Two upright supports carry the shaft that tips a robot's tray. The same part is wanted at both ends.

Datum: shaft axis, y up.
- Bearing 6001, 28 mm outside, 8 mm wide. At one end it is held both ways: a 1 mm shim ring lies on it, under two 15 mm washers with M4 screws at y = ±19.5. At the other end it must be free to float 1.5 mm each way.
- Base plate 52.5 mm below the axis, with M5 screws from below 24 mm apart and a 4 mm dowel midway between them.
- A 6 mm steel pin at y = 30 carries the rubber stop for the arm.
- At the held end, an arm turns 4 mm from the bearing, on the side away from the washers.
- Loads: 900 N on the bearing; 20 N m when the arm runs into its stop.

4,000 pieces a year.

Each block is laser cut from 12 mm 6061-T6 plate. The bearing seat is then bored and the foot faced in the mill, because those two surfaces set the shaft's height. Screw, dowel and pin holes follow in a jig.

The seat is 9 mm deep with a 3 mm lip, which stays 1 mm clear of the arm. At the fixed end, 8 mm of bearing and 1 mm of shim come level with the face, so the washers keep them in. They don't clamp: a 6001 may be up to 0.12 mm narrow, which leaves slight end play, and the 1 mm beside the arm allows that. At the other end the washers are left off, and the bearing can stand proud and slide in the same seat. One part therefore serves both.

The foot is 37 mm wide. Taken between its two screws, the stop's moment is 20,000 / 24 = 830 N, which M5 threads 11 mm deep can hold. Above the bearing the outline tapers to a rounded tip round the stop pin, since only that pin and the upper washer screw need metal there.

The model, in OpenSCAD:

```openscad
// Tilt block.

$fn = 96;

eps = 0.01;

TUB_Z0 = 9;
TUB_FLOOR = 2.5;
CHASSIS_T = 4;
CHASSIS_Z0 = TUB_Z0 + TUB_FLOOR;
DECK = CHASSIS_Z0 + CHASSIS_T;
BEARING_D = 28;
BEARING_LIP_D = 24;
SEAT_D = BEARING_D + 0.01;
DOWEL_D = 4;
DOWEL_GRIP = 0.02;
DOWEL_DEPTH = 9;
TILT_Z = 76;
PIN_D = 6;
BLOCK_T = 12;
BLOCK_W = 37;
BLOCK_SEAT = 9;
BLOCK_PITCH = 24;
BLOCK_TIP_R = 7;
BLOCK_FILLET = 6;
FOOT_SIZE = 5;
FOOT_THREAD = 11;
BUFFER_UP = 30;
BASE_T = 8;
RETAINER_R = 19.5;
BASE_TOP = DECK + BASE_T;
PITCH = 0.8;  // M5

BLOCK_DROP = TILT_Z - BASE_TOP;

function lean(height, draft) = height * tan(draft);

function mirrored_outline(right) =
    concat(right, [for (i = [len(right) - 1 : -1 : 0]) [-right[i][0], right[i][1]]]);

module rod(d, z0, z1) {
    translate([0, 0, z0])
        cylinder(d = d, h = z1 - z0);
}

// A solid of revolution about Z from [diameter, z] corners.
module turned(profile) {
    rotate_extrude()
        polygon([for (p = profile) [p[0] / 2, p[1]]]);
}

// A blind hole down from z = 0 with the point of a 140 degree drill.
module drilled_hole(d, depth) {
    turned([[0, eps], [d, eps], [d, -depth], [0, -depth - lean(d / 2, 20)]]);
}

// A blind metric thread down from z = 0, drilled three pitches deeper.
module tapped_hole(size, thread) {
    rod(size, -thread, eps);
    drilled_hole(size - PITCH, thread + 3 * PITCH);
}

// On the foot of an upright piece whose Y is up, looking out of the metal.
module under_foot(x, drop, z) {
    translate([x, -drop, z])
        rotate([90, 0, 0])
            children();
}

module foot_holes(drop, z, pitch = BLOCK_PITCH, dowels = [0]) {
    for (s = [1, -1])
        under_foot(s * pitch / 2, drop, z)
            tapped_hole(FOOT_SIZE, FOOT_THREAD);
    for (x = dowels)
        under_foot(x, drop, z)
            drilled_hole(DOWEL_D - DOWEL_GRIP, DOWEL_DEPTH);
}

// Rounded at the shoulders and the tip, square at the foot.
module tilt_block_section() {
    spare = 2 * BLOCK_FILLET;
    difference() {
        offset(r = BLOCK_FILLET)
            offset(delta = -BLOCK_FILLET)
                polygon(mirrored_outline([
                    [BLOCK_W / 2, -BLOCK_DROP - spare],
                    [BLOCK_W / 2, 10],
                    [BLOCK_TIP_R, BUFFER_UP + BLOCK_TIP_R]
                ]));
        translate([-BLOCK_W / 2 - 1, -BLOCK_DROP - spare - 1])
            square([BLOCK_W + 2, spare + 1]);
    }
}

difference() {
    linear_extrude(BLOCK_T)
        tilt_block_section();

    turned([[0, -eps], [SEAT_D + 1, -eps], [SEAT_D + 1, 0], [SEAT_D, 0.5],
            [SEAT_D, BLOCK_SEAT], [BEARING_LIP_D, BLOCK_SEAT],
            [BEARING_LIP_D, BLOCK_T + eps], [0, BLOCK_T + eps]]);

    translate([0, BUFFER_UP, 0])
        rod(PIN_D - DOWEL_GRIP, -eps, BLOCK_T + eps);

    for (s = [1, -1])
        translate([0, s * RETAINER_R, 0])
            rod(4, -eps, BLOCK_T + eps);

    foot_holes(BLOCK_DROP, BLOCK_T / 2);
}
```
